A crank pin drives the contact slider of a 250 A switch, and this piece passes the push from the round pin to the slider's flat wall.

The pin is 8 mm in diameter and swings 23° to each side on a 27 mm radius. The slider moves in a straight line. Its cross slot is 12.3 mm wide, 16 mm long and 6 mm deep, with corners of 1 mm radius and walls drafted 0.5°, narrower at the floor. Measured from that floor, the pin's end stands at 0.35 mm, and its full diameter begins 0.8 mm higher.

Normal push is up to 280 N. If a contact has welded and the handle is forced, 35 N m acts on the crank, 30 from the handle and 5 from the springs: 35 / (0.027 × cos 23°) = 1,410 N.

It works greased, close to the arc chambers, for 8,000 operations. The pin is lowered into it blind at assembly. Plan for 30,000 pieces a year.

A bare round pin would touch the slider's wall along a line only. The shoe turns on the pin and lays a flat side against the wall instead. PA6 V0 slides well on steel and resists flame near the arc chambers; the piece is injection moulded.

It is a 12 mm square, 5.8 mm high, so it has 0.3 mm play in the slot's width and stays just below its rim. The sides have the same 0.5° draft as the slot, so they bear over their whole height.

Along the slot the pin wanders 27 × (1 - cos 23°) = 2.1 mm. A 12 mm length leaves 4 mm of room for that.

The bore is 8.2 mm and leaves 1.85 mm of wall at its thinnest, or 0.7 mm at the rim of its lead-in. Between the pin's chamfer and the lead-in, the full diameter bears over about 4.05 mm. In normal switching that gives 280 / (8 × 4.05) = 8.6 MPa, and on a forced weld 44 MPa, a rare overload. That is close to the yield stress of moist PA6, so the bore may dent a little, but the shoe stays held between pin and wall and still passes the push. Corners of 2 mm radius keep clear of the slot's own corners.

The pin's 45° chamfer of 0.8 mm and the 0.1 mm of play round it would let it find a plain bore only if the shoe lay within 0.9 mm of its place. But the shoe is free to slide 4 mm along the slot, and the pin, lowered blind, could land on the shoe's top. So the bore has a lead-in at the top, 1.2 mm wide and 0.6 mm deep, which raises the catch to 2.1 mm.

The pin comes down at the end of its swing, 27 × cos 23° = 24.85 mm from the crank's axis; the slot's middle lies 25.4 mm from it. Before that, the shoe is pushed to the end of the slot nearer the axis, and the grease holds it there. It then lies 2 - 0.55 = 1.45 mm from the pin's place, or 1.7 mm with the slider's 0.25 mm of play in its track, and needs no gauge. At the other end it would lie 2.55 mm off, beyond the catch, so the push must not be left out. The lead-in also shows which side of the shoe goes up.

The part in FreeCAD (millimetres):

```python
"""Shoe. It turns on the crank pin and spreads its push over the wall of the slider's cross slot."""

import math

import FreeCAD as App
import Part
from FreeCAD import Vector

FINE_DRAFT = 0.5
CRANK_PIN_D = 8
SHOE = 12
SHOE_H = 5.8
LEAD_IN, LEAD_IN_H = 1.2, 0.6  # width and depth of the bore's mouth, which catches the pin


def rounded_square(size, r, z):
    """Closed wire of a square with rounded corners, centred on the z axis."""
    h = size / 2
    c = h - r
    up = Vector(0, 0, 1)
    return Part.Wire([
        Part.makeCircle(r, Vector(c, c, z), up, 0, 90),
        Part.makeLine(Vector(c, h, z), Vector(-c, h, z)),
        Part.makeCircle(r, Vector(-c, c, z), up, 90, 180),
        Part.makeLine(Vector(-h, c, z), Vector(-h, -c, z)),
        Part.makeCircle(r, Vector(-c, -c, z), up, 180, 270),
        Part.makeLine(Vector(-c, -h, z), Vector(c, -h, z)),
        Part.makeCircle(r, Vector(c, -c, z), up, 270, 360),
        Part.makeLine(Vector(h, -c, z), Vector(h, c, z)),
    ])


# full size at the top, drafted toward z = 0
inset = SHOE_H * math.tan(math.radians(FINE_DRAFT))
bottom = rounded_square(SHOE - 2 * inset, 2 - inset, 0)
top = rounded_square(SHOE, 2, SHOE_H)
shoe = Part.makeLoft([bottom, top], True, True)
bore_r = (CRANK_PIN_D + 0.2) / 2
shoe = shoe.cut(Part.makeCylinder(bore_r, SHOE_H))
shoe = shoe.cut(Part.makeCone(bore_r, bore_r + LEAD_IN, LEAD_IN_H, Vector(0, 0, SHOE_H - LEAD_IN_H)))

result = shoe
Part.show(result)
```
